On the front wall of a robot's deck, this part carries the main camera's head, an infrared lamp, a whip antenna and a microphone. Positions count from the wall's face, the robot's middle line and the carrying surface. Four M5 screws come through the wall 16 mm below that surface, at 255 and 90 mm right and 150 and 225 mm left. The camera head, 1.4 kg, turns about an axis 65 mm out and 15 mm right, with the camera's middle 110 mm above the surface; its servo, with an 18 mm horn, hangs below on M3 screws 24 × 40 mm apart. The lamp weighs 0.94 kg, and its middle is 126 mm above the surface. Its two feet are 22 mm out, at 192 and 264 mm left, and the antenna's M12 stud is 40 mm out, 210 mm right. Two M12 cable glands are 45 and 48 mm out, at 107 and 252 mm left. The microphone faces forward on an M8 stem, 278 mm left and 15 mm down. Jolts reach 3 g, in all weathers. Ten a year.

A channel with both legs down gives everything at once: a flat top, a rear leg to screw to the wall, and a front lip that stiffens the edge and holds the microphone. I fold it from 3 mm 5052 and anodise it.

It is 114 mm deep, so the camera's axis lies near the middle, and 584 mm long to reach the outer screws and the microphone.

The legs are 24 mm high overall, which puts the lower edge 8 mm under the wall screws. At 3 g the head pulls with 41 N, or 2.7 N m at the wall. Levered over that edge it loads the four screws with about 335 N together. A forward jolt is worse: the head's 41 N, taken at the camera's middle, then acts 134 mm above the edge, and the lamp's 28 N 150 mm above it. That is 9.7 N m, or about 1.2 kN on the four screws together, which is still little for M5.

A 22 mm hole passes the servo's horn. The holes for wall and lamp screws are 6.4 mm, for press-in M5 nuts, so that these screws need no loose nuts.

CAD program (OpenSCAD, mm):

```openscad
// Sensor shelf.

$fn = 96;

EDGE_BREAK = 0.3;
DECK_X = [-525, -170];
DECK_W = 584;
SHELF_T = 3;
SHELF_FRONT = -56;
SHELF_TOP = 772;
SHELF_LIP = 24;
SHELF_BOLTS = [for (y = [-255, -90, 150, 225]) [y, 756]];
PAN_X = -105;
PAN_Y = -15;
PAN_SERVO_BOLTS = [12, 20];
LAMP_Y = 228;
LAMP_LEG_X = -148;
WHIP_AT = [-130, -210];
MIC_AT = [278, 757];
SHELF_GLANDS = [[-125, 107], [-122, 252]];

BEND_R = 4; // inside radius
HALF_W = (SHELF_FRONT - DECK_X[1]) / 2;
eps = 0.01;

// Holes through the top, at (x, y).
module top_holes(points, d) {
    for (p = points)
        translate([p[0], p[1], 0])
            cylinder(d = d, h = 2 * (SHELF_T + 1), center = true);
}

// Holes through an upright wall at x, at (y, height from the ground).
module wall_holes(x, points, d) {
    for (p = points)
        translate([x, p[0], p[1] - SHELF_TOP])
            rotate([0, 90, 0])
                cylinder(d = d, h = 2 * (SHELF_T + 1), center = true);
}

// The two bends, at this radius about their common centres.
module bends(r) {
    for (side = [-1, 1])
        translate([side * (HALF_W - SHELF_T - BEND_R), -SHELF_T - BEND_R])
            circle(r);
}

// The outside of the channel, with the outer edges of its lips broken.
module outside(inset = 0) {
    u = HALF_W - inset;
    tip = HALF_W - EDGE_BREAK;
    hull() {
        bends(BEND_R + SHELF_T - inset);
        polygon([
            [-u, -SHELF_LIP + EDGE_BREAK], [-tip, -SHELF_LIP],
            [tip, -SHELF_LIP], [u, -SHELF_LIP + EDGE_BREAK]
        ]);
    }
}

// The space between the lips, open at the bottom.
module inside(grow = 0) {
    u = HALF_W - SHELF_T + grow;
    hull() {
        bends(BEND_R + grow);
        translate([-u, -SHELF_LIP - 1])
            square([2 * u, 1]);
    }
}

// Breaks the inner edges of the lips.
module lip_break() {
    u = HALF_W - SHELF_T;
    b = EDGE_BREAK + eps;
    polygon([
        [-u, -SHELF_LIP + EDGE_BREAK], [-u - b, -SHELF_LIP - eps],
        [u + b, -SHELF_LIP - eps], [u, -SHELF_LIP + EDGE_BREAK]
    ]);
}

module channel() {
    difference() {
        hull() {
            linear_extrude(DECK_W - 2 * EDGE_BREAK, center = true)
                outside();
            linear_extrude(DECK_W, center = true)
                outside(EDGE_BREAK);
        }
        linear_extrude(DECK_W + 2, center = true) {
            inside();
            lip_break();
        }
        // inner edges of the two ends
        for (side = [0, 1])
            mirror([0, 0, side])
                hull() {
                    translate([0, 0, DECK_W / 2 - EDGE_BREAK])
                        linear_extrude(eps / 10)
                            inside();
                    translate([0, 0, DECK_W / 2 + eps])
                        linear_extrude(eps)
                            inside(EDGE_BREAK + eps);
                }
    }
}

// z = 0 is its top, the wall's face is at x = -170, and y points left.
// The heights among the constants count from the ground.
module sensor_shelf() {
    difference() {
        translate([(DECK_X[1] + SHELF_FRONT) / 2, 0, 0])
            rotate([90, 0, 0])
                channel();
        wall_holes(DECK_X[1], SHELF_BOLTS, 6.4);
        wall_holes(SHELF_FRONT, [MIC_AT], 8.2);
        top_holes([[PAN_X, PAN_Y]], 22);
        top_holes([
            for (i = [1, -1], k = [1, -1])
                [PAN_X + i * PAN_SERVO_BOLTS[0], PAN_Y + k * PAN_SERVO_BOLTS[1]]
        ], 3.4);
        top_holes(concat(SHELF_GLANDS, [WHIP_AT]), 12.2);
        top_holes([for (y = [-36, 36]) [LAMP_LEG_X, LAMP_Y + y]], 6.4);
    }
}

sensor_shelf();
```
